One shaft in a circuit breaker's drive takes the pull of the closing spring from a crank and passes it to a cam, and a ratchet turns it to charge the spring again. Measured rearward from the front bearing's front face, 40 × 90 × 23 mm roller bearings start at 0 and 127 mm, the 20 mm cam at 66, a flywheel at 86, a freewheel hub at 109, the 16 mm ratchet at 161, a 33 mm long gear sleeve of 30 mm bore at 177 and a 10 mm switch cam at 210; the crank's hub takes the 37 mm in front. The spring pulls with up to 21.9 kN, 54 mm in front of that face, charging takes up to 810 N m, all parts must keep their angles over 2000 operations, and 400 shafts are needed a year.

Five hubs and a crank have to stay in step under shock, so the shaft drives them by hexagons. These need no keys, and all flats are milled in line.

The sizes step down from a 55 mm collar behind the front bearing. Cam, flywheel and freewheel hub slide on from the rear over a 41 mm hexagon, then come the 40 mm bearing seat, a 32 mm hexagon for the ratchet, a 30 mm journal and a 24 mm hexagon for the switch cam.

The overhung crank loads the shaft most. Where its 34 mm hexagon begins, 21.9 kN × 54 mm = 1.18 kN m bends a core of 3860 mm³ with 306 MPa. That calls for quenched and tempered 42CrMo4. This hexagon is 0.05 mm oversize, so the crank is pressed on and can't work loose.

Charging twists the ratchet's hexagon with 16 × 810 N m / (π × 32³ mm³) = 126 MPa.

Three M8 threads in the front end hold the plate that clamps the crank, and two M6 in the rear the one that clamps switch cam, gear sleeve and ratchet. Cam, flywheel and freewheel hub sit between the collar and the rear bearing's inner ring.

CAD program (CadQuery, mm):

```python
"""Camshaft. y counts rearward and z = -y; the front bearing's front face lies at y = -51."""

from math import cos, radians, sin
import cadquery as cq


def polar(radius, angle, about=(0, 0)):
    return about[0] + radius * cos(radians(angle)), about[1] + radius * sin(radians(angle))


def circle_of(count, diameter, start=0):
    return [polar(diameter / 2, start + 360 * k / count) for k in range(count)]


BIG_HEX, LEVER_HEX, MID_HEX, SMALL_HEX = 41, 34, 32, 24  # across flats; hexagons carry the torque
HEX_CREST = {BIG_HEX: 46.5, LEVER_HEX: 38, MID_HEX: 36, SMALL_HEX: 27}
NJ308 = (40, 90, 23)
SHORT = 0.3  # a hexagon ends so far inside its hub, so that the next piece bears on the hub and not on the shaft
END_SCREWS, END_SCREW_THREAD = circle_of(2, 13), (6, 17)
FRONT_Y, REAR_Y = -30, 78  # inner faces of the frame plates
BEARING_PROUD = 2
INNER_FRONT, INNER_REAR = FRONT_Y + BEARING_PROUD, REAR_Y - BEARING_PROUD
CRANK_Y = -60
LATCH_T = 16
CAM_Y = 35
CAM_T = 20
RATCHET_Y = 126
SWITCH_CAM_Y = 169
SWITCH_CAM_T = 10
CRANK_HUB = (CRANK_Y - INNER_FRONT + NJ308[2], 28)
CRANK_GRIP = 0.05
CRANK_SCREWS = circle_of(3, 22)
CRANK_SCREW_THREAD = (8, 24)
COLLAR_D = 55
SLEEVE_BORE = 30
COARSE = {4: 0.7, 5: 0.8, 6: 1, 8: 1.25, 10: 1.5, 12: 1.75, 16: 2, 20: 2.5}
PLAY = 0.04
SNUG = 0.008  # onto the shaft in a rolling bearing, k5, and off the bore round it, K7


def drill(body, diameter, depth, points, z, way):
    """Holes into an end face at z that faces that way, 1 up or -1 down."""
    tool = cq.Workplane("XY", origin=(0, 0, z)).pushPoints(points).circle(diameter / 2).extrude(-way * depth)
    return body.cut(tool)


def core_hole(size, pitch):
    return round(size - pitch + 0.01, 1)


def tap(body, size, depth, points, z, way):
    """A blind thread; its core hole goes two pitches deeper."""
    pitch = COARSE[size]
    body = drill(body, size, depth, points, z, way)
    return drill(body, core_hole(size, pitch), depth + 2 * pitch, points, z, way)


def over_flats(size, pressed=None):
    return size + (CRANK_GRIP if size == pressed else -PLAY)


def hex_step(size, start, end, pressed=None):
    """A hexagon with turned crests, from y to y along a shaft whose z points to the front."""
    plane = cq.Workplane("XY", origin=(0, 0, -end))
    crest = plane.circle(HEX_CREST[size] / 2).extrude(end - start)
    flats = plane.polygon(6, over_flats(size, pressed) / cos(radians(30))).extrude(end - start)
    return crest.intersect(flats)


def round_step(size, start, end):
    """A round step with a lead-in at both ends."""
    r = size / 2
    return (
        cq.Workplane("XZ")
        .polyline([(0, -end), (r - 0.4, -end), (r, 1 - end), (r, -1 - start), (r - 0.4, -start), (0, -start)])
        .close()
        .revolve(360, (0, 0), (0, 1))
    )


CRANK_SHOULDER, CRANK_END = [CRANK_Y - z + SHORT for z in CRANK_HUB]
SLEEVE_END = SWITCH_CAM_Y - SWITCH_CAM_T - SHORT
CAMSHAFT_END = (SWITCH_CAM_Y - SHORT, -1)


def camshaft_blank():
    return (
        hex_step(LEVER_HEX, CRANK_END, CRANK_SHOULDER, pressed=LEVER_HEX)
        .union(round_step(NJ308[0] + SNUG, CRANK_SHOULDER, RATCHET_Y - LATCH_T))
        .union(round_step(COLLAR_D, INNER_FRONT, CAM_Y - CAM_T))
        .union(hex_step(BIG_HEX, INNER_FRONT, INNER_REAR - SHORT))
        .union(hex_step(MID_HEX, RATCHET_Y - LATCH_T, RATCHET_Y - SHORT))
        .union(round_step(SLEEVE_BORE - PLAY, RATCHET_Y - LATCH_T, SLEEVE_END))
        .union(hex_step(SMALL_HEX, SLEEVE_END, SWITCH_CAM_Y - SHORT))
    )


part = camshaft_blank()
part = tap(part, *END_SCREW_THREAD, END_SCREWS, -CAMSHAFT_END[0], CAMSHAFT_END[1])
part = tap(part, *CRANK_SCREW_THREAD, CRANK_SCREWS, -CRANK_END, 1)

result = part
```
